A split tube furnace opens with a front door, whose outer wall stands between two end caps 264 mm apart. From the tube's axis at mid-height (y forward, z up), the caps' outline spans x ±135 and y 4 to 130 mm, with 20 mm front bevels and a heater opening 227 mm wide at y 4; posts inside offer M5 hinge threads at x -135, y 17, z ±59 and ±109, an M6 latch pivot with an 8 mm shoulder at x 135, y 17, z 0, a 4 mm pin 12 mm below it, and M4 threads at y 130, x ±76, z ±85. The handle's M4 screws at y 130, x 100, z 50 and 124 take 150 N downward, a stop presses 760 N on the hinge side at y 29, and about 6 l/s of cooling air leaves by the sides; 150 a year.

One folded sheet can form the whole wall, so the shell is 1.5 mm DC01, laser-cut, bent six times and powder coated. Posts behind it take the hinge and latch loads, and the sheet can stay thin: one millimetre more on its 0.14 m² would hang another 1.1 kg on the hinges.

It is 262 mm high, which leaves a 1 mm seam at each cap. The rear edges turn inward by 21.5 mm. These lips stiffen what would otherwise be two free edges, and they frame the 227 mm opening.

Each side has 66 holes of 3.5 mm, too small for a finger. The 132 holes open 1,270 mm², so even if all 6 l/s left here it would flow at 4.7 m/s.

The latch pivot's hole is 6.2 mm, closer than usual for M6, because the screw's 8 mm shoulder seats on the sheet; that leaves a ring 0.9 mm wide under it. Hinge holes are 5.5 mm, and those for post and handle screws 4.5 mm.

The shell has its own earth stud. The heater's 110 V terminals end 20 mm behind its front wall, and the paint under the screw heads can insulate it from the earthed bottom cap, so without the stud a wire that comes loose could make the door live. A 4 mm hole at x 100, y 130, z -100 takes an M4 clinch stud, pressed in from the front before coating, with its thread masked. A toothed washer under the nut bites through the paint. The designer of the door's wiring is asked for a 1.5 mm² earth wire, 120 mm long, from this stud to the one in the bottom cap.

The part in FreeCAD (millimetres):

```python
"""Door shell."""

import math

import FreeCAD as App
import Part
from FreeCAD import Vector

SHEET = 1.5  # painted steel; every inner bend radius is one thickness
CLEAR = {3: 3.4, 4: 4.5, 5: 5.5, 6: 6.6}
BASE_REAR = 130
HALF_W, HALF_H, FACE, BACK, BEVEL = 270, 336, 4, BASE_REAR, 20
SIDE = HALF_W / 2
CAP_H = 36
SEAM = 1
WINDOW = 113.5
SHELL_H = HALF_H - 2 * (CAP_H + SEAM)
HALF_LINE = [(SIDE, FACE), (SIDE, BACK - BEVEL), (SIDE - BEVEL, BACK), (BEVEL - SIDE, BACK), (-SIDE, BACK - BEVEL), (-SIDE, FACE)]
VENT_D = 3.5
DOOR_VENTS = [(78.5 + 7.8 * i, 7.65 * j) for i in range(4) for j in range(-16, 17) if (i + j) % 2]
FRONT_POST_Y = 17
DOOR_POST_X = 76
SHELL_SCREW_Z = (-85, 85)
HINGE_Z = (-84, 84)
HINGE_PITCH = 50
LATCH_PIN = (4, 16)
LATCH_PIN_R = 12
HANDLE_X = 100
HANDLE_SCREW_Z = (50, 124)
DOOR_EARTH = (100, -100)  # x, z on the front wall


def outline(points):
    """A polygon; a third number rounds that corner. The first corner is sharp."""
    corners = [Vector(p[0], p[1], 0) for p in points]
    edges = []
    end = corners[0]
    for p, before, corner, after in zip(points[1:], corners, corners[1:], corners[2:] + corners[:1]):
        if len(p) > 2:
            radius = p[2]
            back = (before - corner).normalize()
            ahead = (after - corner).normalize()
            half = back.getAngle(ahead) / 2
            start = corner + back * (radius / math.tan(half))
            middle = corner + (back + ahead).normalize() * (radius / math.sin(half) - radius)
            stop = corner + ahead * (radius / math.tan(half))
            edges.append(Part.LineSegment(end, start).toShape())
            edges.append(Part.Arc(start, middle, stop).toShape())
            end = stop
        else:
            edges.append(Part.LineSegment(end, corner).toShape())
            end = corner
    edges.append(Part.LineSegment(end, corners[0]).toShape())
    return Part.Face(Part.Wire(edges))


def folded(line, t):
    """The section of a folded sheet. The metal lies left of the line; a third number is the line's radius there."""
    corners = [Vector(p[0], p[1], 0) for p in line]
    ways = [(b - a).normalize() for a, b in zip(corners, corners[1:])]
    near, far = [], []
    for p, corner, before, after in zip(line, corners, ways[:1] + ways, ways + ways[-1:]):
        across = corner + Vector(0, 0, 1).cross(before + after) * (t / (1 + before.dot(after)))
        turn = before.cross(after).z
        radius = p[2] if len(p) > 2 else 2 * t if turn > 0 else t
        bent = abs(turn) > 1e-6
        near.append((corner.x, corner.y, radius)[:2 + bent])
        far.append((across.x, across.y, radius - t if turn > 0 else radius + t)[:2 + bent])
    return outline(near + far[::-1])


def holes_x(x, places, d, reach=4):
    """Drills along X at (y, z) places, reaching both ways from x."""
    return [Part.makeCylinder(d / 2, 2 * reach, Vector(x - reach, y, z), Vector(1, 0, 0)) for y, z in places]


def holes_y(y, places, d, reach=4):
    """Drills along Y at (x, z) places, reaching both ways from y."""
    return [Part.makeCylinder(d / 2, 2 * reach, Vector(x, y - reach, z), Vector(0, 1, 0)) for x, z in places]


def shell_wall():
    section = folded([(WINDOW, FACE), *HALF_LINE, (-WINDOW, FACE)], SHEET)
    return section.extrude(Vector(0, 0, SHELL_H)).translated(Vector(0, 0, -SHELL_H / 2))


def hinge_holes():
    return [(FRONT_POST_Y, z + s * HINGE_PITCH / 2) for z in HINGE_Z for s in (-1, 1)]


holes = holes_x(0, DOOR_VENTS, VENT_D, HALF_W)
holes += holes_y(BACK, [(s * DOOR_POST_X, z) for s in (1, -1) for z in SHELL_SCREW_Z] + [(HANDLE_X, z) for z in HANDLE_SCREW_Z], CLEAR[4])
holes += holes_x(-SIDE, hinge_holes(), CLEAR[5])
holes += holes_x(SIDE, [(FRONT_POST_Y, 0)], 6.2)
holes += holes_x(SIDE, [(FRONT_POST_Y, -LATCH_PIN_R)], CLEAR[LATCH_PIN[0]])
holes += holes_y(BACK, [DOOR_EARTH], 4)  # for an M4 clinch stud, wired to the bottom cap

result = shell_wall().cut(holes)
Part.show(result)
```
